A spring-applied brake stops the lift of a robot arm. It needs something to stand on that also serves as the counterface for its friction disc.

Datum: the motor's axis.
- Brake: 46 mm across, held by three M3 screws on a 40 mm circle, at 60°, 180° and 300°. Its disc is 33 mm across and rubs directly on this part.
- A 6 mm shaft turns through the centre.
- Three posts carry the part from below, at (0, 37), (0, −37) and (36, 0). Each is 10 mm across, with an M3 thread and a 6 mm spigot 1.3 mm high. The spigots must centre the brake.
- Braking torque: 0.5 N m.
- 400 a year. Dry, and kept free of grease.

The disc needs a flat, hard-wearing steel face, so I cut the plate from C45 sheet by laser and grind it to 4.8 mm.

Its body is a 50 mm disc, 2 mm larger all round than the brake. Three arms, 14 mm wide, reach out to the posts and cover their 10 mm ends. The corners between arms and body have 5 mm radii. A 12 mm hole gives the shaft 3 mm of clearance all round.

The posts' spigots enter 6 mm recesses, 1.5 mm deep, in the underside. They are slightly deeper than the spigots, so the plate seats on the posts' shoulders while the recesses place it. From above, countersunk M3 screws hold it down.

The brake's three screws thread into the plate itself.

The part in CadQuery (millimetres):

```python
"""Brake plate. The brake's disc rubs on this ground plate"""

import math
import cadquery as cq

CLEARANCE = {3: 3.4, 4: 4.5, 5: 5.5, 6: 6.6, 8: 9}
COUNTERSINK = {3: 6.72, 4: 8.96}  # ISO 10642 heads
BRAKE_D = 46
BRAKE_PCD = 40
BRAKE_POST_X = 36
BRAKE_POST_Y = 37
BRAKE_PLATE_BORE = 12
BRAKE_PLATE_T = 4.8
STANDOFF_SPIGOT_D = 6
STANDOFF_SEAT = 1.5

BRAKE_POSTS = [(0, -BRAKE_POST_Y), (0, BRAKE_POST_Y), (BRAKE_POST_X, 0)]


def brake_plate_blank():
    disc = cq.Workplane("XY").circle(BRAKE_D / 2 + 2).extrude(BRAKE_PLATE_T)
    long_arm = cq.Workplane("XY").slot2D(2 * BRAKE_POST_Y + 14, 14, 90).extrude(BRAKE_PLATE_T)
    short_arm = (
        cq.Workplane("XY")
        .center(BRAKE_POST_X / 2, 0)
        .slot2D(BRAKE_POST_X + 14, 14)
        .extrude(BRAKE_PLATE_T)
    )
    return (
        disc.union(long_arm)
        .union(short_arm)
        .edges("|Z")
        .filter(lambda e: abs(math.hypot(e.Center().x, e.Center().y) - BRAKE_D / 2 - 2) < 0.01)
        .fillet(5)
    )


spigot_seats = (
    cq.Workplane("XY")
    .pushPoints(BRAKE_POSTS)
    .circle(STANDOFF_SPIGOT_D / 2)
    .extrude(STANDOFF_SEAT)
)

plate = (
    brake_plate_blank()
    .faces(">Z")
    .workplane(origin=(0, 0, BRAKE_PLATE_T))
    .tag("top")
    .hole(BRAKE_PLATE_BORE)
    .workplaneFromTagged("top")
    .polarArray(BRAKE_PCD / 2, 60, 360, 3)
    .hole(3)
    .workplaneFromTagged("top")
    .pushPoints(BRAKE_POSTS)
    .cskHole(CLEARANCE[3], COUNTERSINK[3], 90)
    .cut(spigot_seats)
)

result = plate
```
